A hinge is screwed down on a 1.5 mm sheet cover, which can't carry it alone. This part backs the sheet from below.

Datum: the sheet's underside, below the hinge axis; x outboard, y along the axis.
- Hinge screws: M5 at (-14, 22), (-14, -22) and (22, -13), with up to 500 N pull each; M3 at (38, 2.5) and (38, -28.5). They reach 6 to 6.5 mm below the sheet.
- End stops press on the sheet at x -30 and 9, over y 38 to 50 on both sides.
- Support: a rib 24 wide, centred on y = 0, from x -23 to 38, with M5 threads at x 1 and 28. Its height will be cut to suit.
- Wheels 110 in diameter turn below, their axles at y 85.7 and -85.7, 58.5 down. A chain runs from x 42.7 outward.
- Wet. 200 a year, two per machine.

The part is a plain plate, so I mill it from 6061-T6 and anodise it against the wash water.

Its outline follows what it must back and avoid. It runs from x -31, just past the inner stop, to x 42, which is 0.7 short of the chain. Lengthwise it is 100, so both pairs of stops land on solid metal.

Ten millimetres of thickness gives every hinge screw a full thread for its whole reach, with nothing standing out below. The lower corners still pass 5 mm from the wheels.

The five hinge holes are tapped right through: three M5, two M3. At 500 N an M5 thread engaged over 6.5 mm is barely loaded.

Two M5 screws hold the plate on the rib. Their heads are countersunk, since the sheet has to lie flat on top.

CAD program (CadQuery, mm):

```python
"""Saddle."""

import cadquery as cq

BOTH = (1, -1)
CLEAR = {2: 2.4, 3: 3.4, 4: 4.5, 5: 5.5, 6: 6.6, 8: 9}
SADDLE_X, SADDLE_HALF, SADDLE_T, SADDLE_SCREWS = (126, 199), 50, 10, (158, 185)
HINGE_X = 157
PAD_OUT = 29
CAP_AT = (22, -13)
FOOT_SCREWS = [(-14, s * 22) for s in BOTH]
KEEPER_SCREWS = [(PAD_OUT + 9, CAP_AT[1] + s * 15.5) for s in BOTH]


def make_saddle():
    """Backs the sheet cover under the hinge and its stops. The hinge's axis lies over x = 0; z = 0 is the plate's underside, and the sheet lies on its top at z = 10."""
    return (
        cq.Workplane("XY", origin=(SADDLE_X[0] - HINGE_X, 0, 0))
        .box(SADDLE_X[1] - SADDLE_X[0], 2 * SADDLE_HALF, SADDLE_T, centered=(False, True, False))
        .edges("|Z")
        .fillet(2)
        .faces(">Z")
        .workplane(origin=(0, 0, 0))
        # For ISO 10642 screws.
        .pushPoints([(x - HINGE_X, 0) for x in SADDLE_SCREWS])
        .cskHole(CLEAR[5], 2.24 * 5, 90)
        .pushPoints([*FOOT_SCREWS, CAP_AT])
        .hole(5)
        .pushPoints(KEEPER_SCREWS)
        .hole(3)
    )


result = make_saddle()
```
